- A soft rubbery camera mount is screwed to a drone's top plate by four M3 screws. This part lets each screw be tightened fully without crushing the mount or working loose.
- The mount's base is 2.5 mm thick, with 4.3 mm holes.
- Screw head: 5.7 mm across. Clamp force: 600 N.
- The base must not pull off over the screw heads in a crash.
- The mount's body begins 6.8 mm from the hole's axis.
- 4,000 a year.

The clamp force needs a metal path from screw head to plate, and the soft base needs a wide hold of its own. A flanged sleeve, turned from 6061-T6, gives both.

Below the flange it is 2.2 mm long, 0.3 mm less than the base. The sleeve reaches the plate with the base squeezed by that much, so the mount can't rattle. The 8 mm flange, 0.6 mm thick, spreads the hold well beyond the 5.7 mm head, so the base can't unbutton.

The body is 4.5 mm across in a 4.3 mm hole. It grips and stays in the mount when the screws are out, and a chamfer at the lower end leads it in. The bore is 3.2 mm. The weakest place is that chamfered end, with 3.9 mm² of metal: 600/3.9 = 154 MPa, below this alloy's yield of about 240.

CAD program (CadQuery, mm):

```python
"""Mount sleeve."""

import cadquery as cq

M3_HOLE = 3.2
LIMITER_D = 4.5
LIMITER_L = 2.2
LIMITER_FLANGE, LIMITER_FLANGE_T = 8, 0.6  # the flange squeezes the mount's base, so that it can't unbutton

LIMITER_OUTSIDE = [
    (LIMITER_D / 2 - 0.3, 0),
    (LIMITER_D / 2, 0.3),
    (LIMITER_D / 2, LIMITER_L),
    (LIMITER_FLANGE / 2, LIMITER_L),
    (LIMITER_FLANGE / 2, LIMITER_L + LIMITER_FLANGE_T),
]

sleeve = (
    cq.Workplane("XZ")
    .polyline([(M3_HOLE / 2, 0), *LIMITER_OUTSIDE, (M3_HOLE / 2, LIMITER_L + LIMITER_FLANGE_T)])
    .close()
    .revolve(360, (0, 0, 0), (0, 1, 0))
)

result = sleeve
```
